Two turntables of a hand-turned printing press run one above the other on a fixed upright shaft. Design the shaft. Heights are from the top face of the plate it stands in.

- The plate is 15 mm thick with a 40.3 mm bore. The joint is permanent, made from below.
- Four 6008 bearings (bore 40, inner ring 49 mm outside) and their spacers form a stack from 8 to 188 mm. The inner rings slide on by hand.
- The stack is clamped endwise by an M12 x 30 screw at 80 N m, through a washer 10 mm thick that covers the top ring.
- Tilt is 170 N m and weight about 1.5 kN. The shaft doesn't turn.
- 300 a year.

The stack needs a shoulder below it and a free end above. A collar 48 mm across and 8 mm high gives the shoulder, and stays within the 49 mm inner ring so that it can't touch the seal.

Above it the shaft is 39.98 mm, a sliding fit for the rings. It ends at 187 mm, 1 mm below the top of the stack, so the washer presses on the ring and not on the shaft.

The screw enters 30 - 10 - 1 = 19 mm. The M12 thread is 26 mm deep, in a hole drilled to 34 mm.

Below the collar a 10 mm spigot centres the shaft in its plate and leaves 5 mm of the bore free for a weld. Both ends have 2 mm chamfers to lead parts on.

It is turned from S355 bar. At 40 mm the tilt gives 170 000 / 6283 = 27 MPa.

The part in CadQuery (millimetres):

```python
"""Shaft. Stands still; the inner rings and spacers are drawn down on its collar. z = 0 is the top face of the plate it stands in."""

import cadquery as cq

THICK = 4
PLATE = 10
SLAB = 15
COLUMN_TOP = 855
CAP_Z = COLUMN_TOP + THICK
BEARING_BORE = 40
BEARING_W = 15
SHAFT_D = BEARING_BORE - 0.02
COLLAR_D, SHAFT_SPIGOT, SHAFT_LEAD, SHAFT_TAP, SHAFT_DRILL = 48, 10, 2, 26, 34
HUB_LONG, HUB_SHORT = 50, 37  # ends of a turntable's hub, from the face of the disc it is bolted to
SPACER_L = HUB_LONG + HUB_SHORT - 2 * BEARING_W
TIER_GAP = 6
LOWER_Z = 932
UPPER_Z = LOWER_Z + 2 * HUB_SHORT + TIER_GAP + PLATE
BEARING_Z = [z + i * (BEARING_W + SPACER_L) for z in (LOWER_Z - HUB_LONG, UPPER_Z - PLATE - HUB_SHORT) for i in (0, 1)]
SHAFT_Z, STACK_TOP = CAP_Z + SLAB, BEARING_Z[3] + BEARING_W
COLLAR_L, SHAFT_L = BEARING_Z[0] - SHAFT_Z, STACK_TOP - 1 - SHAFT_Z

collar = cq.Workplane("XY").circle(COLLAR_D / 2).extrude(COLLAR_L)

result = (
    cq.Workplane("XY")
    .workplane(offset=-SHAFT_SPIGOT)
    .circle(SHAFT_D / 2)
    .extrude(SHAFT_SPIGOT + SHAFT_L)
    .edges("%CIRCLE")
    .chamfer(SHAFT_LEAD)
    .union(collar)
    .faces(">Z")
    .workplane()
    .hole(12, SHAFT_TAP)
    .faces(">Z")
    .workplane()
    .hole(10.2, SHAFT_DRILL)
)
```
